- Lowest sliding member of a telescopic fork; slides 965 mm out of a 1,400 mm housing.
- Datum: the tops of two support rollers, 62 mm in diameter, whose treads lie 42 to 66 mm either side of the middle.
- Housing walls: 138.2 mm apart.
- On top: a rib 50.8 wide and 57 high, held by M12 screws and two 16 mm dowels, sharing the bending.
- Underneath, in the middle: a rack 28.6 wide and a tail block 69.9 wide, both seated 67.2 mm above the datum. The rib's M12 screws end in the rack and hold it too; two M16 screws through the rib hold the tail block.
- Two chain sheaves, 13 mm wide, 68.3 in diameter and 84.1 over their chains, centred 55.3 above the datum and 40.5 either side. Their chains pass 86.4 above it.
- Also on top: two chain stays, 53.2 either side and 480 in front of the middle, each held by two M5 screws.
- On the front end: a nose plate 6.35 thick, held by an M6 screw in each leg.
- Load: 11 kN m with the rib; 21 kN per roller.
- 12 a year.

Rollers below, a rack inside and a rib above suggest a channel with its legs down. The legs' edges are the tracks, and the space between them houses rack, tail block and sheaves.

It is 132.5 mm wide, which leaves 2.9 mm to each wall, and 85.7 high, 0.7 under the chains. The legs are 18.6 mm thick and overlap the rollers by 18. At 21 kN per roller those edges must be hard, so I use 42CrMo4, with the edges hardened and ground. Together with the rib the section carries 11 kN m at about 80 MPa.

A seat 72 mm wide is milled into the ceiling, so rack and tail block share one flat face. Two slots of 94 x 14 mm let the sheaves stand through the top, and their pins press in through the legs.

Heavy channel would waste less, but it is rolled in structural steel, not in 42CrMo4. So the member is milled from solid flat bar, 140 x 90 mm, quenched and tempered: 138 kg of bar for 54 kg of member. It is roughed out and stress-relieved before the finishing cuts, or it would warp as the channel is opened. The member is 1,393.7 mm long, to leave room for a nose plate.

The model, in build123d:

```python
"""First member."""

from collections import defaultdict
from functools import cache
from typing import NamedTuple
from build123d import *

INCH = 25.4
RIGHT = (1, 0, 0)
BACK = (0, 1, 0)
FRONT = (0, -1, 0)
DOWN = (0, 0, -1)
SIDES = (-1, 1)
HIGH = (Align.CENTER, Align.CENTER, Align.MAX)
FORK_L = 1400
FIRST_W, FIRST_H, FIRST_T, FIRST_Z, NOSE_T = 132.5, 85.7, 0.75 * INCH, 680, 6.35
FIRST_STOCK_W = 5.25 * INCH  # only sets the space between the legs; the bar is 140 wide
SEAT_W = 72
SEAT_T = 18.5
FIRST_IN, FIRST_TOP = FIRST_STOCK_W / 2 - FIRST_T, FIRST_Z + FIRST_H
RIB_SCREWS_Y, RIB_DOWELS_Y = (-520, -390, -250, 0, 250, 470), (-455, 535)
TAIL_Y = 604
TAIL_SCREW_Y = 22
SECOND_Z = 778
INNER_FLOOR = 45.3
OUTER_FLOOR = 61
WEB_X = (INNER_FLOOR + OUTER_FLOOR) / 2
SHEAVE_D = 73.2
SHEAVE_SLOT_L = 94
FIRST_CHAIN_X = 40.5
MIDDLE_RUN_Z = (FIRST_TOP + SECOND_Z) / 2
FIRST_SHEAVE_Z = MIDDLE_RUN_Z - SHEAVE_D / 2
FIRST_SHEAVES_Y = {-1: 500, 1: -645}
STAY_Y = -480
CLEAT_SCREWS_Y = (-19, 3)
COARSE = {5: 0.8, 6: 1, 8: 1.25, 10: 1.5, 12: 1.75, 14: 2, 16: 2}
CLEARANCE = {5: 5.5, 6: 6.6, 8: 9, 10: 11, 12: 13.5, 14: 15.5, 16: 17.5}  # ISO 273
SUNK_HEAD = {5: 11.2, 6: 13.44, 8: 17.92, 12: 26.88, 16: 33.6}  # ISO 10642
PRESS = 0.03


class Bore(NamedTuple):
    """A hole that enters at a point. A thread is drawn at its major diameter; a blind hole ends in the drill's point."""
    at: tuple
    along: tuple
    d: float
    depth: float
    kind: str = "drill"
    blind: bool = False
    pitch: float = 0
    sink: float = 0
    counterbore: tuple = ()

    @property
    def core(self):
        if self.kind == "drill":
            return self.d
        return round(self.d + 0.01 - (self.pitch or (0.2 if self.d < 13 else 0.5)), 1)

    @property
    def drilled(self):
        return self.depth + self.blind * 3 * self.pitch


def tapped(at, along, d, depth, pitch=0, blind=False):
    return Bore(at, along, d, depth, "tap", blind, pitch or COARSE[d])


def reamed(at, along, d, depth, blind=False):
    return Bore(at, along, d, depth, "ream", blind, sink=d + 0.8)


def clear(at, along, screw, depth, sunk=False, counterbore=()):
    return Bore(at, along, CLEARANCE[screw], depth, sink=SUNK_HEAD[screw] if sunk else 0, counterbore=counterbore)


def drill(holes):
    """Cuts holes in the part that is being built."""
    alike = defaultdict(list)
    for hole in holes:
        alike[hole._replace(at=None, along=None)].append(Plane(hole.at, z_dir=-Vector(hole.along)))
    for hole, mouths in alike.items():
        with Locations(*mouths):
            Cylinder(hole.d / 2, hole.depth, align=HIGH, mode=Mode.SUBTRACT)
            if hole.blind:
                Cylinder(hole.core / 2, hole.drilled, align=HIGH, mode=Mode.SUBTRACT)
                with Locations((0, 0, -hole.drilled)):
                    Cone(0, hole.core / 2, 0.3 * hole.core, align=HIGH, mode=Mode.SUBTRACT)
            if hole.sink:
                Cone(0, hole.sink / 2, hole.sink / 2, align=HIGH, mode=Mode.SUBTRACT)
            if hole.counterbore:
                Cylinder(hole.counterbore[0] / 2, hole.counterbore[1], align=HIGH, mode=Mode.SUBTRACT)


ALONG_Y = Plane((0, 0, 0), x_dir=RIGHT, z_dir=FRONT)  # u is x, v is z


class Sheave(NamedTuple):
    width: float
    rim: float
    pin_d: float
    bush_l: float

    @property
    def bore(self):
        return self.pin_d + 2

    @property
    def slot_w(self):
        return self.width + 1


SHEAVES = {"Sheave": Sheave(13, 2, 16, 12), "Web sheave": Sheave(9, 0, 12, 9)}  # this member has only the first kind


def cleat_screws(side, y):
    """The two screws of the chain stay on one side; y is the stay's middle."""
    return [(side * WEB_X, y - side * v) for v in CLEAT_SCREWS_Y]


LEG_W = FIRST_W / 2 - FIRST_IN
NOSE_SCREWS = [(side * (FIRST_IN + LEG_W / 2), FIRST_H / 2) for side in SIDES]
FIRST_HOLES = [*(clear((0, y, FIRST_H), DOWN, 12, SEAT_T) for y in RIB_SCREWS_Y),
               *(clear((0, TAIL_Y + side * TAIL_SCREW_Y, FIRST_H), DOWN, 16, SEAT_T) for side in SIDES),
               *(reamed((0, y, FIRST_H), DOWN, 16 - PRESS, SEAT_T) for y in RIB_DOWELS_Y),
               *(tapped((x, y, FIRST_H), DOWN, 5, 11, blind=True) for side in SIDES for x, y in cleat_screws(side, STAY_Y)),
               *(reamed((side * FIRST_W / 2, y, FIRST_SHEAVE_Z - FIRST_Z), (-side, 0, 0), SHEAVES["Sheave"].pin_d - PRESS, LEG_W) for side, y in FIRST_SHEAVES_Y.items()),
               *(tapped((x, NOSE_T - FORK_L / 2, z), BACK, 6, 14, blind=True) for x, z in NOSE_SCREWS)]


@cache
def make_first_member():
    """The edges of its legs run on the front rollers."""
    with BuildPart() as member:
        with BuildSketch(ALONG_Y.offset(-FORK_L / 2)):
            Rectangle(FIRST_W, FIRST_H, align=(Align.CENTER, Align.MIN))
            Rectangle(2 * FIRST_IN, FIRST_H - FIRST_T, align=(Align.CENTER, Align.MIN), mode=Mode.SUBTRACT)
            Rectangle(SEAT_W, FIRST_H - SEAT_T, align=(Align.CENTER, Align.MIN), mode=Mode.SUBTRACT)
        extrude(amount=FORK_L - NOSE_T)
        with BuildSketch(Plane.XY.offset(FIRST_H)):
            with Locations(*((side * FIRST_CHAIN_X, y) for side, y in FIRST_SHEAVES_Y.items())):
                SlotOverall(SHEAVE_SLOT_L, SHEAVES["Sheave"].slot_w, rotation=90)
        extrude(amount=-FIRST_T, mode=Mode.SUBTRACT)
        drill(FIRST_HOLES)
    return member.part


result = make_first_member()
```
